Design the hollow rod of an electric cylinder that also holds a platform's deck sideways.

Heights are from the rod's lower end.
- A ball nut, 34 mm across and 40 mm long, its edges chamfered 1 mm, goes in from below and stands 0.5 mm out. At 9.5 mm it needs a key screw on one side and grease from the other.
- The screw's tip guide, 27.6 mm across, runs inside.
- An aluminium piston is slipped on from above and must stop 3 mm up; it ends at 41.5 mm.
- The upper bush has a 40 mm bore, with a wiper above it. At full stroke the bush spans 48.5 to 68.5 mm.
- The head joint's M32 x 1.5 plug, 18 mm long, of which the upper 7 mm are a plain neck 29.6 mm across, seats on the rod's top at 306 mm and must not work loose.

Axial load 4 kN, peaks 12 kN. At full stroke 880 N acts sideways at 371.5 mm, in the plane of the key screw and the grease hole, held by the bush and by a guide on the piston at -14.5 mm. The bore must breathe below the wiper. IP64. 300 a year.

Bending decides the layout: the rod runs through the piston in one piece, so no joint carries it. It is turned all over from 50 x 12 C45 tube, which saves drilling out a bar, then ground to 39.94 mm and hard chromed for the bush and wiper.

The bore is 28 mm, widened to 34 mm over the lowest 39.5 mm for the nut. The wall there is 3 mm. The lower guide pushes with 880 × 313/73 = 3.8 kN, so the top of the seat sees 204 N m, or 69 MPa; a 0.8 mm radius eases the corner.

A 44.5 mm collar, 3 mm high, stops the piston, with an undercut above it for the grinding wheel. Holes of 5.2 and 3 mm serve key screw and grease. Two 3 mm vents at 44.5 mm stay below the bush at full stroke. At the head, two M4 set screws lock the plug, and two 4.2 mm holes take a hook spanner. These holes run through the wall outside the wiper, so the plug's thread, which lies below them, is set with locking compound to keep water out of the bore.

The model, in CadQuery:

```python
"""Rod. Its foot holds the ball nut. At its head two holes take set screws, and two the hook spanner (DIN 1810 B, 40 to 42) that holds it against the plug."""

import cadquery as cq

EDGE = 0.5  # lead-in chamfers
BEARING_W = 11
BEARING_Z = 189
RETAINER_Z = BEARING_Z + 2 * BEARING_W
BUFFER_T = 5
NUT_D = 34
NUT_L = 40
NUT_KEYWAY = (5.2, 16, 1.5)
RING_T = 7
RING_GAP = 0.5
PISTON_Z = RETAINER_Z + BUFFER_T
PISTON_H = 49
NUT_PORT_Z = 17
GREASE_WAY = 3
PORT_Z = PISTON_Z + NUT_PORT_Z
SPANNER_HOLE = 4.2  # for the pins of hook and face spanners
PISTON_TOP, ROD_Z = PISTON_Z + PISTON_H, PISTON_Z + RING_T + RING_GAP
ROD_D, ROD_BORE, ROD_L = 40, 28, 306
COLLAR_D, COLLAR_H, COLLAR_RELIEF_D, COLLAR_RELIEF_W = 44.5, 3, 39.5, 2  # the piston stops on it
NUT_SEAT_L, NUT_SEAT_R = NUT_L - RING_GAP, 0.8
ROD_VENT, ROD_VENT_Z = 3, PISTON_TOP + 3  # the rod's bore breathes into the barrel, on the sides that bear no side load
ROD_PLAY = 0.06  # at bush and piston; the chrome takes half of it
ROD_THREAD = 32
ROD_CORE = 30.5
ROD_HEAD_THREAD, RUN_OUT = 21, 5
GRUB_D = 4
GRUB_DOWN = 4.5

ROD_R = (ROD_D - ROD_PLAY) / 2
THREAD_Z = ROD_L - ROD_HEAD_THREAD
RUN_OUT_Z = THREAD_Z - RUN_OUT

OUTSIDE = [
    (COLLAR_D / 2 - EDGE, 0),
    (COLLAR_D / 2, EDGE),
    (COLLAR_D / 2, COLLAR_H - EDGE),
    (COLLAR_D / 2 - EDGE, COLLAR_H),
    (COLLAR_RELIEF_D / 2, COLLAR_H),
    (COLLAR_RELIEF_D / 2, COLLAR_H + COLLAR_RELIEF_W),
    (ROD_R, COLLAR_H + COLLAR_RELIEF_W),
    (ROD_R, ROD_L - EDGE),
    (ROD_R - EDGE, ROD_L),
]
# from the head down to the foot
INSIDE = [
    (ROD_THREAD / 2 + EDGE, ROD_L),
    (ROD_THREAD / 2, ROD_L - EDGE),
    (ROD_THREAD / 2, THREAD_Z),
    (ROD_CORE / 2, THREAD_Z),
    (ROD_CORE / 2, RUN_OUT_Z),
    (ROD_BORE / 2 + EDGE, RUN_OUT_Z),
    (ROD_BORE / 2, RUN_OUT_Z - EDGE),
    (ROD_BORE / 2, NUT_SEAT_L + EDGE),
    (ROD_BORE / 2 + EDGE, NUT_SEAT_L),
    (NUT_D / 2, NUT_SEAT_L),
    (NUT_D / 2, EDGE),
    (NUT_D / 2 + EDGE, 0),
]

# the turned piece, with the corner of the nut's seat rounded
piece = (
    cq.Workplane("XZ")
    .polyline(OUTSIDE + INSIDE)
    .close()
    .revolve(360, (0, 0), (0, 1))
    .edges("%CIRCLE")
    .filter(lambda e: abs(e.Center().z - NUT_SEAT_L) < 1e-3 and abs(e.radius() - NUT_D / 2) < 1e-3)
    .fillet(NUT_SEAT_R)
)

# key hole on +Y, grease way on -Y
key_hole = cq.Workplane("XZ").center(0, PORT_Z - ROD_Z).circle(NUT_KEYWAY[0] / 2).extrude(-ROD_D / 2)
grease_way = cq.Workplane("XZ").center(0, PORT_Z - ROD_Z).circle(GREASE_WAY / 2).extrude(ROD_D / 2)

# holes through both walls
vents = cq.Workplane("YZ").center(0, ROD_VENT_Z - ROD_Z).circle(ROD_VENT / 2).extrude(ROD_D / 2, both=True)
grub_holes = cq.Workplane("YZ").center(0, ROD_L - GRUB_DOWN).circle(GRUB_D / 2).extrude(ROD_D / 2, both=True)
spanner_holes = cq.Workplane("XZ").center(0, ROD_L - GRUB_DOWN).circle(SPANNER_HOLE / 2).extrude(ROD_D / 2, both=True)

result = piece.cut(key_hole).cut(grease_way).cut(vents).cut(grub_holes).cut(spanner_holes)
```
